300 plates a year are needed to carry a belt drive on top of a sliding carriage. The origin is the reducer's axis, with y toward the belt.

The reducer sits above: flange 60 mm square, pilot 50 mm, four M5 on a 70 mm circle. Its pulley hangs below, between two carriage horns that are 61 mm apart. The horns cover y 5 to 16 and have M5 threads at x ±36 and 6 mm dowels at x ±46, all at y 10.5. Two idler pins hang at x ±33.5, y 43.2, with spigots 15 mm in diameter and 11.5 mm long and collars of 21 mm. The belt runs along x at y 69, is tensioned to 600 N, and drives with up to 540 N.

Pulley and idlers must keep their spacing, since it sets how the belt wraps. Their three seats are therefore bored in one set-up, in a plate milled from 6061.

It is 12 mm thick, 0.5 mm more than the idler spigots, so that a screw from above can draw each collar up against the plate. The outline is a T. It is 104 mm wide over horns and idlers, and 62 mm wide round the reducer's 60 mm flange.

The belt pulls 58.5 mm away from the line of the dowels, which are 92 mm apart. That loads each with 540 x 58.5/92 = 343 N, plus half the direct pull, or about 440 N together. The dowels carry this, and the two M5 screws only clamp. The plate's dowel holes are 0.05 mm over size, so it lifts off for service.

The model, in CadQuery:

```python
"""Kick drive plate."""

import math
import cadquery as cq

KICK_BELT_Y = 23
FLANGE_T = 11
HORN_SCREW_X = 36
HORN_DOWEL_X = 46
KICK_PLATE_W = 104
BELT_BODY = 2
DRIVE_PLATE_T = 12
IDLER_D = 50
IDLER_BITE = 0.2
BEARING_BORE = 15
CLEARANCE = {3: 3.4, 4: 4.5, 5: 5.5, 6: 6.6, 8: 9}
LEAD_IN = 0.5
DOWEL_PLAY = 0.05

GUIDE_HEIGHT = 30
FLANGE_BACK = -GUIDE_HEIGHT

# The standard face of the servo motor and its reducer
FRAME_FLANGE = 60
FRAME_PILOT = 50
FRAME_CIRCLE = 70
FRAME_SCREW = 5

# The belt lies offset from the pulley, the idlers span to each side
DRIVE_OFFSET = 69
DRIVE_SPAN = 33.5
IDLER_Y = DRIVE_OFFSET - (IDLER_D + BELT_BODY) / 2 + IDLER_BITE

PLATE_SCREW = 5
PLATE_DOWEL = 6
HORN_Y = FLANGE_BACK - FLANGE_T / 2 - (KICK_BELT_Y - DRIVE_OFFSET)


def seat(plane, points, d):
    """A reamed or bored hole with a lead-in."""
    return plane.pushPoints(points).cskHole(d, d + 2 * LEAD_IN, 90)


def make_kick_drive_plate():
    flange, far = FRAME_FLANGE / 2, IDLER_Y + 13
    half = [(KICK_PLATE_W / 2, far, 8), (KICK_PLATE_W / 2, HORN_Y - 7.5, 3), (flange + 1, HORN_Y - 7.5, 6.5), (flange + 1, -flange, 4)]
    corners = half + [(-x, y, r) for x, y, r in half[::-1]]

    plate = cq.Workplane("XY").polyline([(x, y) for x, y, _ in corners]).close().extrude(DRIVE_PLATE_T)
    for x, y, r in corners:
        plate = plate.edges(cq.selectors.NearestToPointSelector((x, y, DRIVE_PLATE_T / 2))).fillet(r)

    # The reducer's pilot and screws
    plate = seat(plate.faces(">Z").workplane(origin=(0, 0, 0)), [(0, 0)], FRAME_PILOT)
    pitch = FRAME_CIRCLE / math.sqrt(2)
    plate = (
        plate.faces(">Z").workplane(origin=(0, 0, 0))
        .rarray(pitch, pitch, 2, 2)
        .hole(CLEARANCE[FRAME_SCREW])
    )

    # The screws to the horn
    plate = (
        plate.faces(">Z").workplane(origin=(0, 0, 0))
        .pushPoints([(-HORN_SCREW_X, HORN_Y), (HORN_SCREW_X, HORN_Y)])
        .hole(CLEARANCE[PLATE_SCREW])
    )

    # Idler pins and dowels enter from below, where the workplane's y points to -Y
    plate = seat(
        plate.faces("<Z").workplane(origin=(0, 0, 0)),
        [(-DRIVE_SPAN, -IDLER_Y), (DRIVE_SPAN, -IDLER_Y)],
        BEARING_BORE,
    )
    plate = seat(
        plate.faces("<Z").workplane(origin=(0, 0, 0)),
        [(-HORN_DOWEL_X, -HORN_Y), (HORN_DOWEL_X, -HORN_Y)],
        PLATE_DOWEL + DOWEL_PLAY,
    )
    return plate


result = make_kick_drive_plate()
```
